Needed: a cross member that takes the pull of a drone's payload from the floor into two upright trusses. One per aircraft, 100 a year.

The datum is the floor's top on the centreline, y sideways.
- The trusses are 2.28 mm 5052 plates centred at y = ±80. Each has a notch open at the top, 2.48 mm wide, with its bottom 16 mm above the floor.
- The payload hangs on posts under the floor. The front two are at y = ±40, 12 mm ahead of the notches, and pull 417 N each when 10 kg lands at 17 g. Their nuts' near edges are 7.7 mm ahead of the notches' centre.
- An air vent of 25 mm diameter comes up through the floor at y = 0, exactly in line. It stands 1.5 mm proud.
- The floor is 2.28 mm 5052 sheet. It ends 21 mm ahead of the notches' centre, and in line with them its sides end at y = ±74.7.
- Behind, spacers come within 8 mm of the notches' centre.

All parts are TIG welded together.

The space fore and aft is only a few millimetres, so the bearer is a plate on edge: 2.28 mm 5052-H32, laser cut, which welds to the floor and the trusses.

It is 24 mm high. Between the trusses it is 157.5 mm long, which leaves 0.1 mm at each end. Its top 8 mm runs on to 164.6 mm, and these ears rest on the notches' bottoms. There the load presses metal on metal, and only the weld to the floor is pulled.

A flat arch, 33 mm long and 4 mm high, bridges the vent. That leaves 20 mm of height in the middle. The posts' moment is 417 N × 40 mm = 16.7 N m, which over 152 mm³ gives 110 MPa without any help from the floor. The sheet yields at about 193 MPa, but beside a weld perhaps at 65 MPa, and the arch's lower edge is pulled as hard as the top edge is pressed, a few millimetres from the welds. So the bearer needs the floor, which is welded to it on both sides of the arch. Counting only a strip of floor 8.5 mm wide before and behind the vent, the two have 6340 mm⁴ about an axis 7.0 mm above the floor's top. That gives 45 MPa at the top edge, 8 MPa at the arch's lower edge and 25 MPa in the floor, all below 65 MPa.

The model, in CadQuery:

```python
"""Payload bearer. Drawn flat, with x across the aircraft (the brief's y) and y up from the ground; the floor's top is at y = 455.98."""

import cadquery as cq

BELLY = 452
SKIN = 1.5
PLATE = 2.28
TAB_PLAY = 0.2
FLOOR_BOND = 0.2
FLOOR_LOW = BELLY + SKIN + FLOOR_BOND
FLOOR_TOP = FLOOR_LOW + PLATE
STIFFENER_Y = 80
BEARER_HEIGHT = 24
BEARER_LAP = 8
BEARER_ARCH = 4
BELLY_VENTS = [(319, 0, 25), (-364, 40, 25)]

web = cq.Workplane("XY", origin=(0, FLOOR_TOP + BEARER_HEIGHT / 2, 0)).box(
    2 * STIFFENER_Y - PLATE - TAB_PLAY, BEARER_HEIGHT, PLATE
)
lap = cq.Workplane("XY", origin=(0, FLOOR_TOP + BEARER_HEIGHT - BEARER_LAP / 2, 0)).box(
    2 * (STIFFENER_Y + PLATE), BEARER_LAP, PLATE
)
arch = (
    cq.Workplane("XY", origin=(0, FLOOR_TOP, 0))
    .slot2D(BELLY_VENTS[0][2] + 2 * BEARER_ARCH, 2 * BEARER_ARCH)
    .extrude(PLATE, both=True)
)
bearer = web.union(lap).cut(arch)

result = bearer
```
